- Guides electric leads through the outer half of a folding arm joint, and keeps them off metal edges.
- Axes: z outward along the arm from the joint face; x toward the hinge pivot, which lies at x = 39, z = -37. The arm folds 137 degrees.
- Leads: two of 8 mm and one of 3 mm. About 125 mm slides through at each fold.
- Joint fitting: a 40 mm hole centred on x = -2, from z = 0 to 6. Beyond it lies the arm tube, with a 46 mm bore from z = 6.
- Two 5 mm pins enter the tube at z = 47 from +x and -x, and end 19.5 mm from the axis.
- A guide on the other side of the joint reaches in to z = 13; it is 34.7 mm across, centred on x = -2, and must swing out freely.
- The tube is slid on after this part is in place. Outdoors; 400 a year.

The leads must slide past a hole's rim and two pin ends without touching either, so the part is a smooth funnel inside a shape that fits the tube. That funnel is off-centre and narrows in the middle, which a mould could only form with a split core. At 400 a year I print it in PA12.

The mouth is 35.7 mm wide, which leaves 0.5 mm round the other guide. The way then narrows to 22 mm at z = 29, shifted 8 mm away from the pivot, and widens to 36 mm at z = 54. This holds the three leads on the side away from the hinge. The inner rims are rounded, 1.2 mm at the joint and 3 mm in the tube.

A 2 mm flange behind the fitting's hole stops the liner from falling out. A 12 mm long collar fills the tube at the pins and has blind pockets for their ends, so the pins also hold it. Play is 0.15 mm on the radius.

CAD program (CadQuery, mm):

```python
"""Lead liner."""

import cadquery as cq

TUBE_PIN = (5, 3, 8)
CABLE_BORE = 36
NECK_D = 56
TUBE_SEAT = 6
CROSS_PIN_Z = 47
MOUTH_X, MOUTH_D, LINER_WALL, LINER_PLAY = -2, 40, 2, 0.15  # the joint fitting's hole, then the liner's wall and play
THROAT_X = -8
THROAT_R = 11
THROAT_Z = (-6, 29)
HORN_TOP = 13
TUBE_BORE = 46


def holes(places, d, depth):
    """Holes that go into the piece against each place's z axis."""
    tools = cq.Workplane()
    for place in places:
        tools = tools.add(cq.Workplane(place).circle(d / 2).extrude(-depth))
    return tools.combine()


TUBE_PINS = [
    cq.Plane(origin=(s * (NECK_D / 2 - 0.5), 0, CROSS_PIN_Z), xDir=(0, 1, 0), normal=(s, 0, 0)) for s in (-1, 1)
]  # two short ones, which leave the middle of the bore free


def passage(rows, wall=0):
    """A way for the leads through circles (z, x, radius), grown by a wall."""
    circles = [cq.Wire.makeCircle(radius + wall, cq.Vector(x, 0, z), cq.Vector(0, 0, 1)) for z, x, radius in rows]
    return cq.Workplane(obj=cq.Solid.makeLoft(circles))


MOUTH_R = MOUTH_D / 2 - LINER_PLAY - LINER_WALL


def make_lead_liner():
    """The leads slide in it as the arm folds; it covers the rim of the joint fitting's hole and the ends of the tube's pins."""
    outer, collar, end = TUBE_BORE / 2 - LINER_PLAY, CROSS_PIN_Z - 5, CROSS_PIN_Z + 7
    mouth = [(0.3, MOUTH_X, MOUTH_R), (HORN_TOP + 1, MOUTH_X, MOUTH_R)]
    waist = [mouth[1], (THROAT_Z[1], THROAT_X, THROAT_R), (end, 0, CABLE_BORE / 2)]
    liner = passage(mouth, LINER_WALL).union(passage(waist, LINER_WALL))
    for z, length in ((TUBE_SEAT, LINER_WALL), (collar, end - collar)):
        liner = liner.union(cq.Workplane(origin=(0, 0, z)).circle(outer).extrude(length))
    liner = liner.cut(passage(mouth)).cut(passage(waist))
    for face, radius in (("<Z", 1.2), (">Z", 3)):
        rim = liner.faces(face).val().innerWires()[0]
        liner = liner.newObject(rim.Edges()).fillet(radius)
    return liner.cut(holes(TUBE_PINS, TUBE_PIN[0] + 0.3, TUBE_PIN[2] + 0.3))


result = make_lead_liner()
```
